Design the pivot on which a haptic device's arm overhangs its bracket. Measure from the arm's face, along the pivot. The arm's floor is 2 mm thick there, with an 8 mm hole and three evenly spaced screw holes at 6.2 mm radius. Two flanged bearings, 8 x 16 x 5, have their outer faces at 3.4 and 18.1 mm. A preload washer follows, then from 18.6 to 23.6 mm a stop collar with a 7 mm hexagonal bore and, over one of its flats, a set screw 30° round from one of the arm's screw holes. A fixed plate with an 18 mm hole surrounds the pivot from 1 to 2.5 mm. A 2.4 mm lead in a rubber sleeve must pass through the middle. The ropes and elbow pull up to 66 N in the arm's plane, about 5 mm behind its face, and the elbow, 72 mm out, up to about 20 N sideways. 450 a year, indoors.

The lead through the middle decides the section: a 4.2 mm bore in an 8 mm journal. It is turned from tempered 420 stainless, and the journal is ground to 7.99 mm so that the bearings slide on.

Bending peaks at the near bearing. 66 N at 11 mm and 20 N at 72 mm make 2,170 N mm, and over a section modulus of 46 mm³ that is 47 MPa, against a yield of 600.

A 17 mm flange with three M2.5 threads takes the arm, and an 8 mm spigot, 2 mm long, centres it. The flange clears the fixed plate by 0.5 mm all round. A 10 mm shoulder, 0.3 mm high, touches only the bearing's inner ring.

The far end is a hexagon, 6.96 mm across flats, so the collar's stop torque doesn't rest on its set screw. Both ends of the bore are chamfered for the sleeve.

CAD program (FreeCAD, mm):

```python
"""Arm shaft. Hollow, for the lead. The arm's face is at z = 5, and the bearings lie toward +z."""

import math
import FreeCAD as App
import Part
from FreeCAD import Vector

BRACKET_T = (7.5, 22)
BRACKET_RELIEF_T = 9.5
ARM_BEARING = (8, 16, 5, 18, 1.1)
SLIP = 0.01
SHAFT_FLANGE_D, SHAFT_SCREW_R, SHAFT_SCREW_ANGLES, SHAFT_BORE, SHAFT_HEX, HEX_PLAY = 17, 6.2, (30, 150, 270), 4.2, 7, 0.04
COLLAR_WIDTH = 5
COLLAR_SCREW_ANGLE = 60
WASHER_THICK = 0.5
SHAFT_SEAT_T = BRACKET_RELIEF_T - ARM_BEARING[4]
WASHER_T = BRACKET_T[1] + ARM_BEARING[4]
COLLAR_T = WASHER_T + WASHER_THICK
ARM_T = (-3, 5)
ARM_FLOOR = 2
SHAFT_START, SHAFT_END = ARM_T[1] - ARM_FLOOR, COLLAR_T + COLLAR_WIDTH


def polar(radius, angle):
    return radius * math.cos(math.radians(angle)), radius * math.sin(math.radians(angle))


def section(*points):
    """A half section (radius, z), to be revolved about Z."""
    corners = [Vector(r, 0, z) for r, z in points]
    return Part.Face(Part.makePolygon(corners + corners[:1]))


def arm_shaft_section():
    r, flange, bore, start, end = (ARM_BEARING[0] - SLIP) / 2, SHAFT_FLANGE_D / 2, SHAFT_BORE / 2, SHAFT_START, SHAFT_END
    return [(bore + 0.6, start), (r - 0.3, start), (r, start + 0.3), (r, ARM_T[1]), (flange, ARM_T[1]), (flange, SHAFT_SEAT_T - 0.3), (5, SHAFT_SEAT_T - 0.3), (5, SHAFT_SEAT_T),
            (r, SHAFT_SEAT_T), (r, end - 0.4), (r - 0.4, end), (bore + 0.6, end), (bore, end - 0.6), (bore, start + 0.6)]


def hexagon(flats):
    """The shaft's end and the collar's bore, with a flat under the set screw."""
    radius = flats / 2 / math.cos(math.radians(30))
    corners = [Vector(*polar(radius, COLLAR_SCREW_ANGLE - 30 + 60 * i), 0) for i in range(6)]
    return Part.Face(Part.makePolygon(corners + corners[:1]))


shaft = section(*arm_shaft_section()).revolve(Vector(0, 0, 0), Vector(0, 0, 1), 360)
for a in SHAFT_SCREW_ANGLES:
    shaft = shaft.cut(Part.makeCylinder(2.5 / 2, 4, Vector(*polar(SHAFT_SCREW_R, a), ARM_T[1])))

hex_end = hexagon(SHAFT_HEX - HEX_PLAY).extrude(Vector(0, 0, COLLAR_WIDTH))
hex_end.translate(Vector(0, 0, COLLAR_T))
around_hex = Part.makeCylinder(ARM_BEARING[0], COLLAR_WIDTH, Vector(0, 0, COLLAR_T)).cut(hex_end)
shaft = shaft.cut(around_hex)

result = shaft
Part.show(result)
```
